- Fixes a plastic keypad housing to an instrument's front frame and closes the housing's open back.
- Datum: x from the housing's middle, y rearward, z from the bench. Frame face at y 90, flat up to z 441.5, where its top bend begins.
- Frame: M3 nuts at x -36.5 and 38.5, z 428. A cable bushing with a 19 mm flange stands proud of it at x 0.5, z 426.
- Housing: inner side walls 147.5 apart near the screws, underside of roof at z 539.1. M3 screws enter from both sides at y 78, z 420 and 441.
- Load: a finger pushes the keys with 10 N at z 508.
- The part shows from behind above the frame.
- Needed: 500 a year.

A 10 N push at z 508 tilts the plate about the top of the frame's flat face, 66.5 mm lower. The screws sit 13.5 mm below that line, so together they hold 10 x 66.5 / 13.5 = 49 N. That is little for two M3 screws and a 1.5 mm steel plate.

The part is laser-cut with two ears folded forward, then powder coated because its upper half shows. The ears are 147.3 mm apart outside, so they slide between the housing's walls and are almost touching when the screws draw up. Each carries two pressed-in M3 nuts, which means the housing comes off from outside.

The plate runs from z 407 to 539 and closes the back but for about 4 mm at each side. A 22 mm hole clears the bushing's 19 mm flange, so the plate lies flat on the frame.

CAD program (CadQuery, mm):

```python
"""Pod back; x runs from the instrument's middle, so the housing's middle lies at x -83.5."""

import cadquery as cq

HALF = 160  # half the body's width
FRONT = 90
SHEET = 1.5
WALL = 2.5
CLEAR = {2.5: 2.9, 3: 3.4, 4: 4.5, 5: 5.5}  # clearance holes
CLINCH = {3: (4.2, 6.3, 1.5), 4: (5.4, 7.9, 2), 5: (6.4, 8.7, 2)}  # shank, body, height
POD_X = (-160, -7)
POD_Z = (383.5, 543)
POD_HALF = (POD_X[1] - POD_X[0]) / 2
POD_EAR = POD_HALF - WALL - 0.35
POD_SCREWS = [(78, 420), (78, 441)]  # y, z
POD_BACK_SCREWS = [(-120, 428), (-45, 428)]
POD_CABLE = (-83, 426)
SMALL_BUSHING = 16

mid, half = sum(POD_X) / 2, POD_EAR

# the bent sheet with its two ears
ear_z = (POD_SCREWS[0][1] - 7, POD_SCREWS[1][1] + 7)
ears = cq.Workplane("XY", origin=(mid, FRONT - 19, ear_z[0]))
inside = (
    ears.box(2 * (half - SHEET), 19 - SHEET, ear_z[1] - ear_z[0], centered=(True, False, False))
    .edges("|Z and >Y")
    .fillet(SHEET)
)
bracket = (
    ears.box(2 * half, 19, ear_z[1] - ear_z[0], centered=(True, False, False))
    .edges("|Z and >Y")
    .fillet(2 * SHEET)
    .cut(inside)
)

# the back plate
plate_z = (POD_SCREWS[0][1] - 13, POD_Z[1] - 4)
plate = (
    cq.Workplane("XZ", origin=(mid, FRONT, sum(plate_z) / 2))
    .rect(2 * half - 8, plate_z[1] - plate_z[0])
    .extrude(SHEET)
    .edges("|Y")
    .fillet(2)
)

# holes
back = cq.Workplane("XZ", origin=(0, FRONT, 0))
ear_holes = (
    cq.Workplane("YZ", origin=(-HALF, 0, 0))
    .pushPoints(POD_SCREWS)
    .circle(CLINCH[3][0] / 2)
    .extrude(2 * HALF)
)
back_holes = back.pushPoints(POD_BACK_SCREWS).circle(CLEAR[3] / 2).extrude(SHEET)
cable_hole = back.pushPoints([POD_CABLE]).circle((SMALL_BUSHING + 6) / 2).extrude(SHEET)

result = bracket.union(plate).cut(ear_holes).cut(back_holes).cut(cable_hole)
```
